- Carries one finger of an O-ring gripper and slides radially by 7.5 mm in a hard-coated aluminium cap.
- Datum: gripper axis, and the slot's floor at z = 0.
- Slot: 6.41 wide, from radius 7 to the cap's rim at 31.75. Side grooves from z = 4.41 to 7.64, 13 wide overall, but only 11 inside radius 16.5, widening to 13 at radius 20. The cap's top is at z = 9.6. Sizes are before the hard coat, which narrows the slot and the grooves by 0.025.
- Drive: a link 2.5 thick with an eye of 1.8 radius, on a 2 mm dowel at z = 2.4. The dowel moves from radius 25.48 to 32.98, and can only be fitted with the jaw already in its slot.
- Finger: sits above the cap on three M2 screws and two 1.5 mm dowels, alternating in a radial line at 3 mm.
- Loads at 7 bar: up to 313 N radially, applied 10 mm above the finger's seat; 56 N sideways.
- Greased, with no later lubrication; 1,800 a year.

The load high on the finger tilts the jaw, so it needs a good bearing pair and length in the slot. Phosphor bronze runs well on the hard coat. The jaw is 19 mm long and keeps about 14 mm in the slot when fully open.

- The 6.35 mm stem takes side load; wings 3.15 mm thick take lift and tilt. Stem and wings are milled from one zero, so these faces agree.
- The wings are 12.65 mm wide and narrow to 10.6 mm over the inner 6.3 mm, where the groove is tighter.
- A fork, 2.7 mm wide, is milled from below for the link.
- The pin hole lies 3.85 mm from the outer end. With the jaw open it stands just outside the cap's rim, so the dowel can be pressed in there. While the link's other end is still free, the jaw is drawn out 2 mm more, so that the punch clears the rim. Two punch marks on each side then lock the dowel, and are stoned flush so that they don't rub in the slot.
- At 9.5 mm tall, the jaw holds the finger 0.5 mm clear of the cap.

CAD program (build123d, mm):

```python
"""Jaw. x runs outward from the inner end; z = 0 is the underside, 0.6 above the slot's floor. The top takes a finger: three M2 and two 1.5 mm dowels."""

import math
from collections import namedtuple
from build123d import *

Tap = namedtuple("Tap", "d pitch depth")
Ream = namedtuple("Ream", "d depth")
EDGE = 0.3                      # edge break and lead-in
SEAM_EDGE = 0.2
LEAD_L = 0.6                    # length of the lead-in at the fork's open end
MOUTH = 0.4                     # a hole's chamfer is this much wider than the hole
DRILL_POINT = 140
JAW_L = 19
JAW_W = 6.35
JAW_H = 9.5
WING_W, WING_T, WING_Z = 12.65, 3.15, 3.85
NOSE_W, NOSE_L, NOSE_BLEND, NOSE_CORNER = 10.6, 6.3, 4.5, 1     # the wings are narrower where the groove is tighter
JAW_HOLE_PITCH, JAW_TAP, JAW_DOWEL = 3, Tap(2, 0.4, 3.8), Ream(1.5, 4)
JAW_PIN_X, JAW_PIN_Z = 15.15, 1.8       # clear of the cap when open, so the pin goes in after the jaw
STAKE_R, STAKE_D, LUG_D, LUG_T = 1.35, 0.6, 1.1, 0.17           # two punch marks on each side close the hole over the pin
PIN_D = 2
PIN_L = 6
PIN_PRESS = 0.02
PIN_MOUTH = 0.3
FORK_W, FORK_PAST_PIN, FORK_DEPTH = 2.7, 1.45, 1.95             # end and floor of a fork stop an eye within 0.15 of its pin's line


def section(points):
    """Half the section of a turned shape, from (radius, height) corners."""
    with BuildSketch(Plane.XZ) as half:
        with BuildLine():
            Polyline(*points, close=True)
        make_face()
    return half.sketch


def point_length(d):
    return d / 2 / math.tan(math.radians(DRILL_POINT / 2))


def core_d(tap):
    return round((tap.d - tap.pitch) * 20) / 20


def core_depth(tap):
    return tap.depth + 2 * tap.pitch


def hole(*steps, mouth=MOUTH, point=True):
    """The room that a hole takes, from z = 0 down: steps of (diameter, depth)."""
    points, top = [(0, 0), ((steps[0][0] + mouth) / 2, 0)] if mouth else [(0, 0)], mouth / 2
    for d, depth in steps:
        points += [(d / 2, -top), (d / 2, -depth)]
        top = depth
    with BuildPart() as room:
        revolve(section(points + [(0, -top - point * point_length(steps[-1][0]))]), Axis.Z)
    return room.part


def tapped(tap, mouth=MOUTH, point=True):
    return hole((tap.d, tap.depth), (core_d(tap), core_depth(tap)), mouth=mouth, point=point)


def around(r, angles, z=0.0, below=False):
    """Places on a circle; below: for what goes in from underneath."""
    return [Rot(0, 0, a) * Pos(r, 0, z) * Rot(180 * below, 0, 0) for a in angles]


def spokes(z, inner, outer, width, angles):
    """Round-ended slots along radii, between the centres inner and outer."""
    with BuildSketch(Plane.XY.offset(z)) as slots:
        with Locations(*around((inner + outer) / 2, angles)):
            SlotCenterToCenter(outer - inner, width)
    return slots.sketch


JAW_FORK_H = JAW_PIN_Z + FORK_DEPTH
JAW_CHEEKS = [Pos(JAW_PIN_X, side * JAW_W / 2, JAW_PIN_Z) * Rot(-90 * side, 0, 0) for side in (1, -1)]
PIN_SEAT = Ream(PIN_D - PIN_PRESS, PIN_L + 1)


def stem_outline():
    """The corners of the inner end lead into the slot."""
    with BuildSketch() as outline:
        Rectangle(JAW_L, JAW_W, align=(Align.MIN, Align.CENTER))
        chamfer(outline.vertices().group_by(Axis.X)[0], EDGE)
    return outline.sketch


def wing_outline():
    nose, half = NOSE_W / 2, WING_W / 2
    shoulder = NOSE_L + math.sqrt(NOSE_BLEND**2 - (NOSE_BLEND - half + nose)**2)
    with BuildSketch() as outline:
        with BuildLine():
            Polyline((0, 0), (0, nose - NOSE_CORNER), (NOSE_CORNER, nose), (NOSE_L, nose))
            RadiusArc((NOSE_L, nose), (shoulder, half), -NOSE_BLEND)
            Polyline((shoulder, half), (JAW_L, half), (JAW_L, 0))
            mirror(about=Plane.XZ)
        make_face()
    return outline.sketch


staked = True

with BuildPart() as jaw:
    extrude(stem_outline(), JAW_H)
    chamfer(jaw.edges().group_by(Axis.Z)[-1], SEAM_EDGE)
    extrude(Pos(0, 0, WING_Z) * wing_outline(), WING_T, dir=(0, 0, 1))
    extrude(spokes(0, -FORK_W, JAW_PIN_X + FORK_PAST_PIN, FORK_W, [0]), JAW_FORK_H, mode=Mode.SUBTRACT)
    with BuildSketch():
        RegularPolygon(FORK_W / 2 + LEAD_L, 4)
    extrude(amount=JAW_FORK_H, mode=Mode.SUBTRACT)
    with Locations((JAW_L / 2, 0, JAW_H)):
        with GridLocations(2 * JAW_HOLE_PITCH, 0, 3, 1):
            add(tapped(JAW_TAP), mode=Mode.SUBTRACT)
        with GridLocations(2 * JAW_HOLE_PITCH, 0, 2, 1):
            add(hole(JAW_DOWEL), mode=Mode.SUBTRACT)
    with Locations(JAW_CHEEKS[0]):
        add(hole(PIN_SEAT, mouth=PIN_MOUTH), mode=Mode.SUBTRACT)
    if staked:
        with Locations(*JAW_CHEEKS), GridLocations(2 * STAKE_R, 0, 2, 1):
            Cylinder(LUG_D / 2, LUG_T, align=(Align.CENTER, Align.CENTER, Align.MAX))
            Cone(0, STAKE_D / 2, STAKE_D / 2, align=(Align.CENTER, Align.CENTER, Align.MAX), mode=Mode.SUBTRACT)

result = jaw.part
```
